This part carries one jaw unit of a bag gripper; x counts outward from the gripper's middle and y from mid-length, in mm. Above it sit slide bars (M8 screws at x 147, 237, 327, y ±392.5) and hook cheeks (M5 at x 180, 215, 245, 315, 4 mm dowels at 168 and 340, y ±65), and below it bearing blocks (M8 at x 245, 315, 6 mm dowel at 300, y ±309), a cylinder mount (M8 at x 228, y ±38) and M6 buffers (x 338, y ±82). A 48 × 112 cylinder passes through at x 194, y 0, a 12 mm thick crank swings through outward of x 250, at y -120 on one side of the gripper and +250 on the other, and levers 104 wide dip in beyond x 340; a block brings up to 1.1 kN outward and 0.4 kN down, the cheeks bring half of a 30 kg pallet, 0.15 kN at rest, at x 595, and 60 are needed a year.

Nearly everything bolts to two parallel faces, so the carrier is a flat plate: 6061, 230 × 806 mm and 15 mm thick. The laser cuts outline and windows, and the holes follow in a jig. The thickness gives the slide bars' M8 screws a full thread.

The crank stands in a different plane on each side of the gripper. Both ends of the plate have the same open bay, from y 100 to 290, so one part serves either side. A notch from x 332 clears the levers, and a 52 × 116 mm window leaves the cylinder 2 mm all round.

The outer cheek dowels have round holes and place the cheeks. The inner ones sit in 7 mm long slots, so they only square them.

Further windows save mass. Beside each bay two strips remain, each 28 mm wide. They are the weak section when a load on the hooks twists the plate, and need a proof load.

The model, in build123d:

```python
"""Carrier."""

from functools import cache
from build123d import *

SHAFT_X = 280
SEAT = 1.5  # the guides, in which the slide bars run, sit this deep in their end covers
TOP_L = 920
WINDOW_R = 12
COVER_T = 20
GUIDE_W = 35
TONGUE_DEPTH = 19
GROOVE_DEPTH = 18
END_PLAY = 0.5
LINER_T = 2
GROOVE_BACK = GUIDE_W - GROOVE_DEPTH
SLIDE_BAR_W, SLIDE_BAR_PITCH = 40, 90
GUIDE_BACK = TOP_L / 2 - COVER_T + SEAT
CARRIER_END = GUIDE_BACK - GROOVE_BACK - LINER_T - END_PLAY - TONGUE_DEPTH
CARRIER_IN = 122
CARRIER_OUT = 352
CARRIER_T = 15
CARRIER_MID = (CARRIER_IN + CARRIER_OUT) / 2
CARRIER_WINDOWS = [(150, 216, 85, 285), (150, 216, 310, 368), (244, 326, 335, 368)]  # at either end
MIDDLE_WINDOW, CRANK_BAY, LEVER_NOTCH = (252, 306, -45, 45), (244, 100, 290), (332, -57, 57)  # bay and notch: from x, between two y
BUFFER_X = 338
BLOCK_Y = 309
BLOCK_SCREW_X, BLOCK_DOWEL_X, BLOCK_DOWEL = 35, 20, 6  # one dowel, so that the block turns into line with the shaft
ARM_Y = 82
PRESS_X = 194
PRESS_STROKE = 150
PRESS_BODY = (48, 112, PRESS_STROKE + 37.5)
MOUNT_T = 20
MOUNT_SCREW_Y = 38
MOUNT_X = PRESS_X + (PRESS_BODY[0] + MOUNT_T) / 2
CHEEK_Y = 65
CHEEK_SCREW_X = (180, 215, 245, 315)
CHEEK_DOWEL_X = (168, 340)
CHEEK_DOWEL = 4
CHEEK_SLOT, CHEEK_SLOT_DEPTH = (7, 4.05), 9  # the outer dowel places a cheek; the inner one, in this slot, only squares it
CLEAR = {4: 4.5, 5: 5.5, 6: 6.6, 8: 9, 10: 11, 12: 13.5}


def row(pitch, count):
    return [(k - (count - 1) / 2) * pitch for k in range(count)]


def outline(*corners):
    """A sketch through corners (x, y) or (x, y, radius)."""
    points = [c[:2] for c in corners]
    area = sum(a[0] * b[1] - a[1] * b[0] for a, b in zip(points, points[1:] + points[:1]))
    with BuildSketch() as sketch:
        Polygon(*(points if area > 0 else points[::-1]), align=None)
        for x, y, *radius in corners:
            if radius:
                fillet(sketch.vertices().sort_by_distance((x, y, 0))[0], radius[0])
    return sketch.sketch


def window(x0, x1, y0, y1, radius=WINDOW_R):
    with Locations(((x0 + x1) / 2, (y0 + y1) / 2)):
        RectangleRounded(x1 - x0, y1 - y0, radius, mode=Mode.SUBTRACT)


SLIDE_BAR_FOOT = SLIDE_BAR_W - TONGUE_DEPTH
BLOCK_SCREWS = [(SHAFT_X + x, y) for y in (-BLOCK_Y, BLOCK_Y) for x in (-BLOCK_SCREW_X, BLOCK_SCREW_X)]
BLOCK_DOWELS = [(SHAFT_X + BLOCK_DOWEL_X, y) for y in (-BLOCK_Y, BLOCK_Y)]
SLIDE_BAR_SCREWS = [(CARRIER_MID + x, side * (CARRIER_END - SLIDE_BAR_FOOT / 2)) for side in (-1, 1) for x in row(SLIDE_BAR_PITCH, 3)]
CHEEK_SCREWS = [(x, y) for y in (-CHEEK_Y, CHEEK_Y) for x in CHEEK_SCREW_X]
CHEEK_SLOTS, CHEEK_DOWELS = ([(x, y) for y in (-CHEEK_Y, CHEEK_Y)] for x in CHEEK_DOWEL_X)
MOUNT_SCREWS = [(MOUNT_X, y) for y in (-MOUNT_SCREW_Y, MOUNT_SCREW_Y)]
BUFFERS = [(BUFFER_X, y) for y in (-ARM_Y, ARM_Y)]


@cache
def make_carrier():
    bay_x, near, far = CRANK_BAY  # one for either crank, so that one carrier serves either side
    slots = [corner for x, y0, y1 in ((bay_x, -far, -near), LEVER_NOTCH, CRANK_BAY) for corner in ((CARRIER_OUT, y0, 3), (x, y0, WINDOW_R), (x, y1, WINDOW_R), (CARRIER_OUT, y1, 3))]
    with BuildPart() as plate:
        with BuildSketch():
            add(outline((CARRIER_IN, CARRIER_END, 1), (CARRIER_IN, -CARRIER_END, 1), (CARRIER_OUT, -CARRIER_END, 1), *slots, (CARRIER_OUT, CARRIER_END, 1)))
            window(*MIDDLE_WINDOW)
            for x0, x1, y0, y1 in CARRIER_WINDOWS:
                window(x0, x1, y0, y1)
                window(x0, x1, -y1, -y0)
            with Locations((PRESS_X, 0)):  # the hold-down cylinder passes through
                RectangleRounded(PRESS_BODY[0] + 4, PRESS_BODY[1] + 4, 4, mode=Mode.SUBTRACT)
        extrude(amount=CARRIER_T)
        for places, d in ((BLOCK_SCREWS + MOUNT_SCREWS, CLEAR[8]), (CHEEK_SCREWS, CLEAR[5]), (BLOCK_DOWELS, BLOCK_DOWEL), (CHEEK_DOWELS, CHEEK_DOWEL), (SLIDE_BAR_SCREWS, 8), (BUFFERS, 6)):
            with Locations(*places):
                Hole(d / 2)
        with BuildSketch(Plane.XY.offset(CARRIER_T)):
            with Locations(*CHEEK_SLOTS):
                SlotOverall(*CHEEK_SLOT)
        extrude(amount=-CHEEK_SLOT_DEPTH, mode=Mode.SUBTRACT)
    return plate.part


result = make_carrier()
```
